A solenoid in a 40 A breaker needs a sleeve that guides its plunger, seats its core and insulates both from the coil. Take heights from the underside of the steel yoke. The yoke's lower leg is 1.5 mm thick with an open slot 9.1 mm wide; its upper leg begins at 24 mm. The plunger is 7 mm across and moves 3.4 mm, its top going from 14.6 to 18 mm. The core is 7.1 mm across from 18 mm up, with a 9 mm flange, 1 mm thick, under the upper leg. The coil is stiff preformed wire, 9.2 mm across inside, starting at 2.8 mm; the sleeve enters it from below. It runs warm. We need 180,000 a year.

Between a 7.1 mm core and a 9.2 mm coil there is about 1 mm a side for guide, insulation and play together. I make the tube 9 mm outside and 7.2 mm inside, a wall of 0.9 mm. The plunger has 0.1 mm of play all round and the core 0.05 mm.

The tube is 23 mm long: its lower end fills the yoke's slot, and the core's flange rests on its top. One flange, 12 mm across and 1 mm thick, lies on the yoke's lower leg and keeps the coil off the steel. There is none at the top, because the sleeve has to pass up through a coil that is already wound.

PA6-GF30, flame retardant, stays stiff beside the warm copper. The mould parts on the axis because the tube has no draft outside, and a slide draws the bore. The flange alone would not ask for this: a mould could part at its rim and open lengthwise.

The part in OpenSCAD (millimetres):

```openscad
// Bobbin.

$fn = 96;

PLAY = 0.1;
YOKE_L = 25.5;
YOKE_T = 1.5;
COIL_R = 6;
PLUNGER_D = 7;
eps = 0.01;

core = PLUNGER_D;
top = YOKE_L - YOKE_T - 1;
flange = COIL_R;
flanges = [YOKE_T];

difference() {
    union() {
        cylinder(h = top, r = core / 2 + 1);
        for (z = flanges)
            translate([0, 0, z])
                cylinder(h = 1, r = flange);
    }
    translate([0, 0, -eps])
        cylinder(h = top + 2 * eps, r = core / 2 + PLAY);
}
```
